Two folding rotor arms and the servo that swings them share one mounting under a drone's deck, and this part joins them to it. From the midpoint between the pivots, the 4 mm pivot pins stand 41 mm to each side; the servo's 12 × 23 mm body reaches from 1.1 to 24.1 mm aft on the centreline, with M2 screws at 1.4 mm ahead and 26.6 mm aft; and the deck has holes for M2.5 screws 33 mm to each side, 7 mm ahead and 22 mm aft. It also has 8 mm holes for the pins' 7 mm heads, and is open over the servo, whose lugs lie on top of this part. Each rotor's 11.5 N of thrust, 135 mm out, loads its pin sideways with 72 N here; the body is 97 mm wide inside, and 100 sets are built a year.

The two pins load the plate in opposite directions, so it works mainly as a tie or strut between them. A flat 2 mm sheet of 7075-T6 lying against the deck does that, and laser cutting gives the outline.

The pin holes are made after cutting, to 4 mm, because the spacing of the pivots sets the timing of both arms. The two M2 servo threads are also drilled, not burnt.

The servo drops through a 12.3 × 23.3 mm opening. To each side of it a 17 × 25 mm window saves mass. The web left ahead of a window is 7 mm wide and lies nearest to the pins' line. It takes about 55 of the 72 N, or 55 / 14 = 4 MPa.

The outline is 93 mm wide, which leaves 5.5 mm round the pin centres and 2 mm to the body on each side. Four 2.9 mm holes take the deck screws.

The part in FreeCAD (millimetres):

```python
"""Front base plate. The origin is midway between the pivots, on the face against the deck; y runs aft and z down."""

import math

import FreeCAD as App
import Part
from FreeCAD import Vector

SIDES = (1, -1)  # right, left
PLAY = 0.3  # added to the servo's length and width
M25_CLEAR = 2.9
SHEET = 2  # 7075 plates, links and mounts
FRONT = 41
LEVER = 10
THROW = LEVER * math.sin(math.radians(45))  # half a turn of the crank swings a lever by 90 degrees, from dead centre to dead centre
PIN_D = 4
UNIT_SCREWS_Y, UNIT_SCREW_IN = (-7, 22), 8
SERVO = (23, 12, 24)
SERVO_OUT = 6
SERVO_HOLES = (-8.5, 19.5)


def rounded(corners, radius):
    """A sheet in the shape of a polygon with all its corners rounded."""
    points = [Vector(x, y, 0) for x, y in corners]
    sheet = Part.Face(Part.makePolygon(points + points[:1])).extrude(Vector(0, 0, SHEET))
    return sheet.makeFillet(radius, [e for e in sheet.Edges if e.BoundBox.ZLength > SHEET / 2])


def unit_screws(half):
    return [(side * (half - UNIT_SCREW_IN), y) for y in UNIT_SCREWS_Y for side in SIDES]


def hole(x, y, diameter):
    return Part.makeCylinder(diameter / 2, SHEET, Vector(x, y, 0))


half = FRONT

reach, far, end = half + 5.5, UNIT_SCREWS_Y[0] - 4, THROW + SERVO_HOLES[1] + 3.5
corner = [(half - 4, far), (reach, -3), (reach, 4), (half - 5, UNIT_SCREWS_Y[1] + 4), (8, end)]
plate = rounded([*corner, *((-x, y) for x, y in reversed(corner))], 3)

length, width = SERVO[0] + PLAY, SERVO[1] + PLAY
servo_y = THROW - SERVO_OUT + SERVO[0] / 2
cuts = [Part.makeBox(width, length, SHEET, Vector(-width / 2, servo_y - length / 2, 0))]
for side in SIDES:
    x, y = side * 20, 8.5
    window = [(x - 8.5, y - 12.5), (x + 8.5, y - 12.5), (x + 8.5, y + 12.5), (x - 8.5, y + 12.5)]
    cuts.append(rounded(window, 6))
cuts += [hole(x, y, M25_CLEAR) for x, y in unit_screws(half)]
cuts += [hole(side * half, 0, PIN_D) for side in SIDES]
cuts += [hole(0, THROW + y, 2) for y in SERVO_HOLES]  # M2

result = plate.cut(cuts)
Part.show(result)
```
